We need 3,000 a year of the front housing of an air-switched magnetic gripper. A magnet inside must hold sheet steel outside. Heights in mm from the joint with the rear housing.
- Rear housing: 30 square, 2.6 corner chamfers, 22 bore, O-ring round it. Two M4 screws at (−11, −11) and (11, 11) reach 8.2 in; a 3 mm dowel at (11, −11) reaches 3 in.
- Piston: 21.6 shoulder stops at −2. On it lies a 19.5 damper, 1 thick, which may yield 0.25. Its stem is 15.5 across; the 14 mm magnet then ends at 22.8.
- Soft tread ring: seats at 15.7, bore 19, inner groove 19.7 across at 19.8 to 20.2. It clips on by hand and carries the sheet at 24.0.
- G1/8 port on −y at 7.6, for fittings whose stud goes no more than 6.5 deep; M4 threads on the other sides at 7.5, 6 either side of centre.
- 6 bar, 9 bar proof.

The magnet wants the thinnest wall that holds pressure, and the wall must not carry flux. I turn the part from aluminium 6061-T6 extrusion, then drill and tap it; it is hard anodised.

The pocket is 16.5 mm across, which leaves air 0.5 mm round the stem. Its floor lies at 23.0, 0.2 mm clear of the magnet, under a 0.8 mm wall. At 9 bar that wall sees 0.75 × 0.9 × (8.25/0.8)² = 72 MPa. A 1.2 mm floor radius keeps 0.84 mm behind the nose's cone; a sharp corner would leave 0.4 mm.

The spigot's end is the metal stop, and a recess 0.75 mm deep in it lets the damper yield 0.25 mm first. The same set-up cuts stop and pocket floor, which protects the magnet's gap.

A 19.7 mm barb with a 15 degree ramp and a 30 degree back flank lets the ring clip on and off. The port opens straight into the pocket, where the stem passes 7.25 mm below the face. A stud 6.5 mm deep clears it by 0.75 mm; a longer one can block the piston.

The model, in OpenSCAD:

```openscad
// Head.

$fn = 96;

G18 = [9.728, 0.907, 8.8, 10.2];  // ISO 228 G1/8
M4 = [4, 0.7, 3.3, 4.4];  // ISO 261
G18_LEAD = 1.4;  // a bottoming tap runs this far past the full thread, and the hole as far again
DRILL_POINT = 140;
FLAT_POINT = 180;
LEAD_ANGLE = 30;  // to the axis, of the nose's cone and the barb's back flank
LEAD_IN = 0.4;
SHORT_LEAD_IN = 0.3;
EDGE = 0.2;
WIDTH = 30;
CORNER = 2.6;
HOUSING_L = 61.4;
BODY_L = 46.2;
HEAD_L = HOUSING_L - BODY_L;
HEIGHT = 70.2;
HOLDER_ALONG = 46;  // M4 pattern of the side holders
HOLDER_ACROSS = 12;
HOLDER_THREAD = 6;
HOLDER_DEPTH = 7.05;
HOLDER_SIDES = [[1, 0], [0, 1], [-1, 0]];  // outward normals
BODY_HOLDER_Z = (HOUSING_L - HOLDER_ALONG) / 2;
HEAD_HOLDER_Z = BODY_HOLDER_Z + HOLDER_ALONG - BODY_L;
PORT_SIDE = [0, -1];
HEAD_PORT_Z = HEAD_L / 2;
HEAD_PORT_THREAD = 9;  // right through the 6.75 wall into the magnet's pocket; the stem passes 7.25 below the face
TIE_OFFSET = 11;
TIE_SPOTS = [[-TIE_OFFSET, -TIE_OFFSET], [TIE_OFFSET, TIE_OFFSET]];
TIE_THREAD = 9.5;
TIE_DEPTH = 11.5;
DOWEL_SPOT = [TIE_OFFSET, -TIE_OFFSET];  // brings both ports to one side
DOWEL_SLIP_D = 3.1;
DOWEL_SLIP_DEPTH = 3.5;
BORE_D = 22;
SPIGOT_D = BORE_D - 0.1;  // its rim is the piston's forward stop
SPIGOT_L = 2;
POCKET_D = 16.5;
POCKET_R = 1.2;
END_WALL = 0.8;
LAND_D = 27;
LAND_H = 0.5;
FACE_D = 16.5;
TREAD_PROUD = 0.2;
NECK_D = 19.2;  // the neck stretches the ring's bore 1%, the barb 3.7%
BARB_D = 19.7;
BARB_LAND = 0.4;
RAMP_D = 18.9;  // the cone flattens just before it begins to spread the ring
RAMP_ANGLE = 15;
LAND_Z = HEAD_L + LAND_H;
FACE_Z = HEIGHT - TREAD_PROUD - BODY_L;
RAMP_Z = FACE_Z - (RAMP_D - FACE_D) / 2 / tan(LEAD_ANGLE);
BARB_Z = RAMP_Z - (BARB_D - RAMP_D) / 2 / tan(RAMP_ANGLE);
POCKET_Z = FACE_Z - END_WALL;
DAMPER_D = 19.5;
DAMPER_T = 1;
DAMPER_SQUEEZE = 0.25;  // until metal meets metal
DAMPER_SEAT_D = DAMPER_D + 0.5;  // in the spigot's end
DAMPER_SEAT_DEPTH = DAMPER_T - DAMPER_SQUEEZE;
DAMPER_SEAT_Z = DAMPER_SEAT_DEPTH - SPIGOT_L;
EPS = 0.01;

// The extruded bar that body and head are cut from.
module housing_section() {
    hull() {
        square([WIDTH, WIDTH - 2 * CORNER], center = true);
        square([WIDTH - 2 * CORNER, WIDTH], center = true);
    }
}

function point_length(d, angle = DRILL_POINT) =
    angle == FLAT_POINT ? 0 : d / 2 / tan(angle / 2);

// The room that a drill leaves below z = 0.
module blind_hole(d, depth, mouth = 0, angle = DRILL_POINT) {
    rim = mouth > 0
        ? [[mouth / 2, EPS], [mouth / 2, 0], [d / 2, (d - mouth) / 2]]
        : [[d / 2, EPS]];
    rotate_extrude()
        polygon(concat(
            [[0, EPS]],
            rim,
            [[d / 2, -depth], [0, -depth - point_length(d, angle)]]
        ));
}

// The room of a blind thread below z = 0, with its core hole.
module tapped_hole(thread, length, depth, angle = DRILL_POINT) {
    blind_hole(thread[0], length, thread[3], FLAT_POINT);
    blind_hole(thread[2], depth, angle = angle);
}

// How deep the core hole goes for that length of full G1/8 thread.
function g18_depth(length) = length + 2 * G18_LEAD;

module g18_hole(length) {
    tapped_hole(G18, length, g18_depth(length), FLAT_POINT);
}

// Puts children on a long side of the housing, with the origin on the centre line at height z.
module on_side(side, z) {
    translate([side[0] * WIDTH / 2, side[1] * WIDTH / 2, z])
        rotate([90, 0, atan2(side[0], -side[1])])
            children();
}

// The catch of the friction ring: back flank, land and ramp.
function barb(neck_d) =
    let (
        low = BARB_Z - BARB_LAND,
        flank = (BARB_D - neck_d) / 2 / tan(LEAD_ANGLE)
    )
    [[neck_d / 2, low - flank], [BARB_D / 2, low], [BARB_D / 2, BARB_Z], [RAMP_D / 2, RAMP_Z]];

module housing() {
    hull() {
        translate([0, 0, EDGE])
            linear_extrude(HEAD_L - 2 * EDGE)
                housing_section();
        linear_extrude(HEAD_L)
            offset(delta = -EDGE)
                housing_section();
    }
}

module nose() {
    rotate_extrude()
        polygon(concat(
            [[0, HEAD_L - EPS], [LAND_D / 2, HEAD_L - EPS], [LAND_D / 2, LAND_Z], [NECK_D / 2, LAND_Z]],
            barb(NECK_D),
            [[FACE_D / 2, FACE_Z], [0, FACE_Z]]
        ));
}

module spigot() {
    translate([0, 0, -SPIGOT_L]) {
        cylinder(h = SHORT_LEAD_IN, r1 = SPIGOT_D / 2 - SHORT_LEAD_IN, r2 = SPIGOT_D / 2);
        translate([0, 0, SHORT_LEAD_IN])
            cylinder(h = SPIGOT_L - SHORT_LEAD_IN + EPS, d = SPIGOT_D);
    }
}

module damper_seat() {
    translate([0, 0, -SPIGOT_L - EPS])
        cylinder(h = DAMPER_SEAT_DEPTH + EPS, d = DAMPER_SEAT_D);
}

module magnet_pocket() {
    r = POCKET_D / 2;
    rotate_extrude()
        polygon(concat(
            [
                [0, DAMPER_SEAT_Z - EPS],
                [r + SHORT_LEAD_IN, DAMPER_SEAT_Z - EPS],
                [r + SHORT_LEAD_IN, DAMPER_SEAT_Z],
                [r, DAMPER_SEAT_Z + SHORT_LEAD_IN]
            ],
            [for (a = [0:5:90]) [r - POCKET_R + POCKET_R * cos(a), POCKET_Z - POCKET_R + POCKET_R * sin(a)]],
            [[0, POCKET_Z]]
        ));
}

difference() {
    union() {
        housing();
        nose();
        spigot();
    }
    // The damper's seat and the magnet's pocket
    damper_seat();
    magnet_pocket();
    // Front port
    on_side(PORT_SIDE, HEAD_PORT_Z)
        g18_hole(HEAD_PORT_THREAD);
    // Mounting threads
    for (side = HOLDER_SIDES, x = [-HOLDER_ACROSS / 2, HOLDER_ACROSS / 2])
        on_side(side, HEAD_HOLDER_Z)
            translate([x, 0, 0])
                tapped_hole(M4, HOLDER_THREAD, HOLDER_DEPTH);
    // Screws and dowel
    for (spot = TIE_SPOTS)
        translate(spot)
            rotate([180, 0, 0])
                tapped_hole(M4, TIE_THREAD, TIE_DEPTH);
    translate(DOWEL_SPOT)
        rotate([180, 0, 0])
            blind_hole(DOWEL_SLIP_D, DOWEL_SLIP_DEPTH, DOWEL_SLIP_D + 2 * LEAD_IN);
}
```
